A geared motor and a handle turn the same cam in an automatic transfer switch. One part has to join all three on a common axis.

Heights are in mm from the centre of the motor shaft's cross hole, positive toward the handle.

- Motor shaft: 7 mm diameter, ending at 9.5. Its 2.5 mm cross hole takes a spring pin 16 mm long. The motor's fixed boss ends at -5.
- Cam: hexagonal socket for 12 mm across flats, from 1.25 to 22.7. It must not slide toward the motor.
- Handle: the same size of socket, from 23 to 39.5, where its floor rests. An M4 screw holds it from the front, with its tip at 32.5.
- Torque: 0.8 N m from the motor and up to 2 N m by hand, in both directions.
- Life: 3,000 transfers in a dry cabinet.
- Quantity: 50,000 a year.

Both sockets are hexagonal, so I start from 12 mm hexagon bar in free-cutting steel 11SMnPb30. The bar already has the driving faces. Sawing, turning, drilling and tapping remain.

The sleeve is 43.5 mm long. It starts 1 mm clear of the motor's boss and ends under the handle's floor. A 7 mm bore, 15 mm deep, takes the shaft with 1.5 mm to spare at its end. That leaves 2.5 mm of wall at the flats.

The cross hole is 4 mm from the end and passes through two opposite flats. The 16 mm pin therefore stands out 2 mm on each side, and the cam rests on it. If the full hand torque reaches the shaft, the pin presses each wall with 2,000 / (2 x 4.75) = 211 N. Over 2.5 x 2.5 mm that is 34 MPa, which is low for steel.

The M4 hole is 11 mm deep; the screw enters 7 mm.

The part in build123d (millimetres):

```python
"""Shaft sleeve. z points toward the handle; the centre of the cross hole, from which the heights are given, lies at z = 70.5."""

from build123d import *

DRAFT = 0.75  # of moulded walls
CUT = Mode.SUBTRACT
UP = (Align.CENTER, Align.CENTER, Align.MIN)
HEX, SLEEVE_LOW, SLEEVE_TOP, SLEEVE_TAP, SHAFT_D, SHAFT_TOP, CROSS_Z, CROSS_D = 12, 66.5, 110, 11, 7, 80, 70.5, 2.5


def outline(points):
    """A face from its corners; a third number rounds that corner."""
    if sum(a[0] * b[1] - b[0] * a[1] for a, b in zip(points, points[1:] + points[:1])) < 0:
        points = points[::-1]
    with BuildSketch() as face:
        Polygon(*[p[:2] for p in points], align=None)
        for x, y, *radius in points:
            if radius:
                fillet(face.vertices().sort_by_distance((x, y, 0))[0], radius[0])
    return face.sketch


def prism(face, start, end, taper=DRAFT):
    """A face or outline extruded from z = start to end, and drafted toward end."""
    with BuildPart() as body:
        extrude(outline(face) if isinstance(face, list) else face, abs(end - start), dir=(0, 0, 1))
        if taper:
            draft(body.faces() - body.faces().filter_by(Plane.XY), Plane.XY, taper)
    return (body.part.mirror(Plane.XY) if end < start else body.part).moved(Pos(0, 0, start))


def hexagon(across):
    with BuildSketch() as face:
        RegularPolygon(across / 2, 6, major_radius=False)
    return face.sketch


with BuildPart() as shaft:
    add(prism(hexagon(HEX), SLEEVE_LOW, SLEEVE_TOP, 0))
    with Locations(Plane.XY.offset(SLEEVE_TOP)):
        Hole(2, SLEEVE_TAP)  # M4 for the handle
    with Locations((0, 0, SLEEVE_LOW)):
        Cylinder(SHAFT_D / 2, SHAFT_TOP + 1.5 - SLEEVE_LOW, align=UP, mode=CUT)
    with Locations((0, 0, CROSS_Z)):
        Cylinder(CROSS_D / 2, 2 * HEX, rotation=(90, 0, 0), mode=CUT)

result = shaft.part
```
